- Body of a spring counterbalance that swings on two trunnions as a robot's arm moves.
- Datum: the trunnion axis, with lengths along the barrel's own axis.
- End plates bear at −190 and +372. Four M16 bolts join them outside the barrel, 149 mm from its axis along the trunnions and 91 across; together they clamp with 100 kN.
- Trunnion bushes: 46 outside, 19.5 long, with flanges that seat 169 mm from the barrel's axis on both sides.
- Inside: a spring 278 across and a piston 282 across, which must not touch. The piston's rear face travels from −182 to +25.
- A spring seat, 299.9 across and 8 thick, lies against the front plate and must be centred.
- Spring force up to 37 kN, taken by the trunnions.
- It needs a lifting point. 400 a year, outdoors in transit.

A tube with bosses on its sides suits a sand casting round one core, and A356 is strong enough. The wall is 12 mm on an outside of 320. Bolts and spring together press it with at most 137 kN / 11 600 mm² = 12 MPa.

The bore stays as cast at 296. That leaves 9 mm a side round the spring and 7 round the piston, enough for casting tolerance. The trunnion bosses end flush with it, so nothing catches the spring, and their 46 mm seats are bored right through.

A raised band stiffens the barrel between the bosses, with notches where the tie bolts pass. Both ends are faced. The front has a recess of 300, 9 deep for the 8 mm seat, so the seat bears on the plate and not on the casting. A boss on top takes an M10 eye bolt. Its thread is 18 mm deep, because the shank of a DIN 580 bolt is 17 mm long: in a thread of 16 mm the collar would stand 1 mm off the boss, and a slanting pull would bend the shank. The pilot hole is drilled flat-bottomed, which leaves 3 mm over the bore.

The part in OpenSCAD (millimetres):

```openscad
// Balance barrel. z runs along it to the front, from the trunnion axis, which is x; y is up.

$fn = 96;
FINE = 240;  // facets of the large diameters
eps = 1;

STOCK = 3;  // on each machined face of a casting
LEAD = 0.8;  // lead-in of bores and spigots

TRUNNION_D = 40;
BARREL_R = 160;
BARREL_WALL = 12;
BARREL_X0 = -190;
BARREL_X1 = 372;
BARREL_HALF = 169;
TIE_Y = 149;
TIE_Z = 91;
SEAT_D = 300;
SEAT_T = 8;

// takes an eye bolt's shank of 17; its pilot is drilled flat-bottomed
LIFT_Y = BARREL_R + 13;
LIFT_D = 10;
LIFT_CORE = 8.5;
LIFT_PITCH = 1.5;
LIFT_DEPTH = 18;

// A recess that fits, with a lead-in, from its mouth at z = 0 up.
module seat(d, depth) {
    r = d / 2;
    rotate_extrude()
        polygon([[0, -eps], [r + LEAD + eps, -eps], [r, LEAD], [r, depth], [0, depth]]);
}

module tapped_hole(d, core, pitch, depth) {
    translate([0, 0, -eps]) cylinder(d = d, h = depth + eps);
    translate([0, 0, -eps]) cylinder(d = core, h = depth + 2.5 * pitch + eps);
}

// Half section of the barrel, with its belt at the trunnions.
module barrel_profile() {
    r = BARREL_R;
    over = 20;
    intersection() {
        translate([0, BARREL_X0]) square([r + over, BARREL_X1 - BARREL_X0]);
        offset(r = -6, $fn = 48) offset(delta = 6)
            offset(r = 4, $fn = 48) offset(delta = -4)
                polygon([
                    [-over, BARREL_X0 - over], [r, BARREL_X0 - over],
                    [r, -34], [r + 9, -28], [r + 9, 28], [r, 34],
                    [r, BARREL_X1 + over], [-over, BARREL_X1 + over]
                ]);
    }
}

module barrel_blank() {
    bore_r = BARREL_R - BARREL_WALL;
    difference() {
        union() {
            rotate_extrude($fn = FINE) barrel_profile();
            for (side = [-1, 1])  // trunnion bosses
                rotate([0, side * 90, 0])
                    translate([0, 0, bore_r - 3])
                        cylinder(d = 76, h = BARREL_HALF + STOCK - bore_r + 3);
            translate([0, LIFT_Y, 0]) rotate([90, 0, 0]) cylinder(d = 44, h = 13);  // lifting boss
        }
        // the trunnion bosses end flush with the bore
        translate([0, 0, BARREL_X0 - eps])
            cylinder(r = bore_r, h = BARREL_X1 - BARREL_X0 + 2 * eps, $fn = FINE);
        for (x = [-TIE_Y, TIE_Y], y = [-TIE_Z, TIE_Z])
            translate([x, y, -50]) cylinder(d = 20, h = 100);
    }
}

module barrel_cuts() {
    for (side = [-1, 1])
        translate([side * BARREL_HALF, 0, 0]) rotate([0, -side * 90, 0]) {
            translate([0, 0, -STOCK - eps]) cylinder(d = 84, h = STOCK + eps);
            seat(TRUNNION_D + 6, 24);
        }
    translate([0, 0, BARREL_X1]) rotate([180, 0, 0]) seat(SEAT_D, SEAT_T + 1, $fn = FINE);
    translate([0, LIFT_Y, 0]) rotate([90, 0, 0])
        tapped_hole(LIFT_D, LIFT_CORE, LIFT_PITCH, LIFT_DEPTH);
}

difference() {
    barrel_blank();
    barrel_cuts();
}
```
